The user of this sink leans a knee on its front to open a valve. From the middle of the pivot axis: two posts have inner faces 139.5 mm either side, each with an 8 mm journal 4.4 mm long that ends in a 13 mm flange. The journals are separate, and are screwed to the posts from inside once the part is in place. The valve's sprung button is 122 mm left and 51 mm down, its tip 10.5 mm in front of the axis; it may be pushed in 5 mm, and bottoms at 6. A fixed crosspiece offers a flat face 65.5 mm behind the axis, from 77 to 109 mm down, as far as the posts. The deck's skirt hangs 15 mm in front and ends 9 mm above the axis. The body ends 137 mm below it. Knees push with up to 250 N anywhere, and the front is hosed down daily. 3,000 a year.

The button must move 5 mm and never feel the 250 N. So the part is a lever with its own stops, laser cut and folded from one sheet of 1.5 mm 304.

Side flanges, 20 mm deep, carry lugs with 8.3 mm holes for the journals. Lower down they run back as arms with noses of 12 mm radius, which meet the crosspiece at 5.6 degrees, just as the button has moved 5 mm.

At 275 mm wide, the panel clears each post by 2 mm; its top strip is 277 mm wide and clears them by 1 mm. Lips 16 mm deep stiffen its top and bottom. A knee at the lower edge bends the bottom lip to about 160 MPa, under the yield of 230.

The face lies 12 mm in front of the pivots, so the panel's weight lays it on the button with about 1 N, far too little to open a sprung valve. No outward stop is needed, and the panel can be lifted to reach the valve.

CAD program (CadQuery, mm):

```python
"""Knee panel. The middle of the pivot axis is at (0, -149, 137); the front faces -y, and z is up."""

from math import atan, cos, degrees, radians, tan
import cadquery as cq

PANEL_T = 1.5  # thickness
FOLD_R = 1.5  # inside radius of the bends
RIM_Z = 170
SKIRT = 24
NOTCH_Z = (140.5, RIM_Z - SKIRT)
PANEL_HALF, PANEL_Y, PANEL_Z, EAR_HALF, EAR_Z = 137.5, -161, (1, 148), 138.5, NOTCH_Z[0]
PANEL_FLANGE_TOP = EAR_Z - PANEL_T
PANEL_LIP, PANEL_FLANGE, LUG_R, STOP_R = 16, 20, 7, 12  # stiffening lips, side flanges, pivot lugs and the noses of the stop arms
PIVOT_Y, PIVOT_Z, PIVOT_HOLE = -149, 137, 8.3  # pivots, behind the panel's weight, which so lies on the valve button
VALVE_Z = 86
VALVE_L = 76
STROKE = 5
VALVE_Y = PANEL_Y + PANEL_T + VALVE_L
BRIDGE_Z = 44
KNEE_SWING = round(degrees(atan(STROKE / (PIVOT_Z - VALVE_Z))), 1)
STOP_Y = PIVOT_Y + (VALVE_Y - STOP_R - PIVOT_Y) / cos(radians(KNEE_SWING)) - (PIVOT_Z - BRIDGE_Z) * tan(radians(KNEE_SWING))


def folded(plane, start, end, edge, length):
    """Sheet folded to a channel from start to end across the plane, its flanges reaching back to edge."""
    outer_r = FOLD_R + PANEL_T
    bend = PANEL_Y + outer_r
    return (
        cq.Workplane(plane)
        .moveTo(edge, start)
        .lineTo(bend, start)
        .tangentArcPoint((-outer_r, outer_r))
        .lineTo(PANEL_Y, end - outer_r)
        .tangentArcPoint((outer_r, outer_r))
        .lineTo(edge, end)
        .lineTo(edge, end - PANEL_T)
        .lineTo(bend, end - PANEL_T)
        .tangentArcPoint((-FOLD_R, -FOLD_R))
        .lineTo(PANEL_Y + PANEL_T, start + outer_r)
        .tangentArcPoint((FOLD_R, -FOLD_R))
        .lineTo(edge, start + PANEL_T)
        .close()
        .extrude(length)
    )


lip, back = PANEL_Y + PANEL_LIP, PANEL_Y + PANEL_FLANGE
low, top = PANEL_Z
flat = PANEL_HALF - 2 * PANEL_T

# front with its lips, as wide as the ears
front = folded(
    cq.Plane(origin=(-EAR_HALF, 0, 0), xDir=(0, 1, 0), normal=(1, 0, 0)),
    low, top, lip, 2 * EAR_HALF,
)

# narrower below the ears
relief = (
    cq.Workplane("XY")
    .box(EAR_HALF - flat, PANEL_LIP, EAR_Z - low, centered=False)
    .translate((flat, PANEL_Y, low))
)
front = front.cut(relief).cut(relief.mirror("YZ"))

# side flanges
flange_low = low + 2 * PANEL_T
flanges = folded(
    cq.Plane(origin=(0, 0, flange_low), xDir=(0, 1, 0), normal=(0, 0, 1)),
    -PANEL_HALF, PANEL_HALF, back, PANEL_FLANGE_TOP - flange_low,
)

# pivot lugs, and stop arms which meet the crosspiece
inner_x = PANEL_HALF - PANEL_T
arm = (
    cq.Workplane("YZ", origin=(inner_x, 0, 0))
    .center((back + STOP_Y) / 2, BRIDGE_Z)
    .slot2D(STOP_Y - back + 2 * STOP_R, 2 * STOP_R)
    .extrude(PANEL_T)
)
lug = (
    cq.Workplane("YZ", origin=(inner_x, 0, 0))
    .center(PIVOT_Y, PIVOT_Z)
    .circle(LUG_R)
    .extrude(PANEL_T)
)
pivots = (
    cq.Workplane("YZ", origin=(-PANEL_HALF, 0, 0))
    .center(PIVOT_Y, PIVOT_Z)
    .circle(PIVOT_HOLE / 2)
    .extrude(2 * PANEL_HALF)
)

result = (
    front.union(flanges)
    .union(arm)
    .union(arm.mirror("YZ"))
    .union(lug)
    .union(lug.mirror("YZ"))
    .cut(pivots)
)
```
